Around the porous silencer tube of an air-driven chemical pump we need a guard that lets the exhaust out sideways and gives fingers a grip to screw the silencer's cap in and out. It stands on the flat front face of the pump's head, where it sets how deep the cap goes; from that face the porous tube, 37.8 mm outside, reaches 11 mm, and the underside of the cap's 43 mm polypropylene lid lies at 12 mm, with a step 37.8 mm wide and 1 mm deep that centres the guard. The guard must stay fixed to the lid and carry its tightening torque, pass pulsing air that arrives through an 8 mm drilling, and stand acid fumes; 500 are needed a year.

The guard has to be open to air yet stiff enough to turn the cap. I make it a ring, 43 mm outside and 38 mm inside, which slips over the porous tube with 0.1 mm to spare all round. It is turned from polypropylene, so that it stands the fumes and can be welded to the lid, and then slotted on a mill.

Twenty slots, 3 mm wide and 9.5 mm high under the welded lid, give 20 x 3 x 9.5 = 570 mm² of opening. The 8 mm drilling has 50 mm², so the slots do not throttle the exhaust. The ribs between them are the finger grip.

The slots run out through the upper end, where a cutter can enter freely; the lid closes them. The rib ends still offer about 170 mm² to the weld. At the bottom an unbroken foot, 47 mm wide and 2.5 mm thick, ties the ribs together and seats on the head. The ring is 13 mm high, 1 mm more than the lid's place above the head, to feed the melt: a hot-plate weld takes about 0.5 mm from the ribs and as much from the lid. With a ring of only 12 mm the lid would sit about 1 mm too low and press on the porous tube before the foot seats. The weld is closed against a stop that holds the face of the lid's step 11 mm from the foot's underside.

The part in FreeCAD (millimetres):

```python
"""Muffler cage."""

import FreeCAD as App
import Part
from FreeCAD import Vector

MUFFLER_D = 43
MUFFLER_FOOT = 47
MUFFLER_H = 13  # the weld melts 0.5 off the ribs and 0.5 off the lid, whose underside ends at 12
MUFFLER_BORE = 38
SLOTS, SLOT_W, FOOT_T = 20, 3, 2.5

foot = Part.makeCylinder(MUFFLER_FOOT / 2, FOOT_T)
wall = Part.makeCylinder(MUFFLER_D / 2, MUFFLER_H - FOOT_T, Vector(0, 0, FOOT_T))
bore = Part.makeCylinder(MUFFLER_BORE / 2, MUFFLER_H)
cage = foot.fuse(wall).cut(bore)

# Each slot runs from inside the bore to just past the wall, above the foot
slot = Part.makeBox(6, SLOT_W, MUFFLER_H, Vector(MUFFLER_BORE / 2 - 2, -SLOT_W / 2, FOOT_T))
slots = [slot.rotated(Vector(0, 0, 0), Vector(0, 0, 1), i * 360 / SLOTS) for i in range(SLOTS)]
cage = cage.cut(slots).removeSplitter()

result = cage
Part.show(result)
```
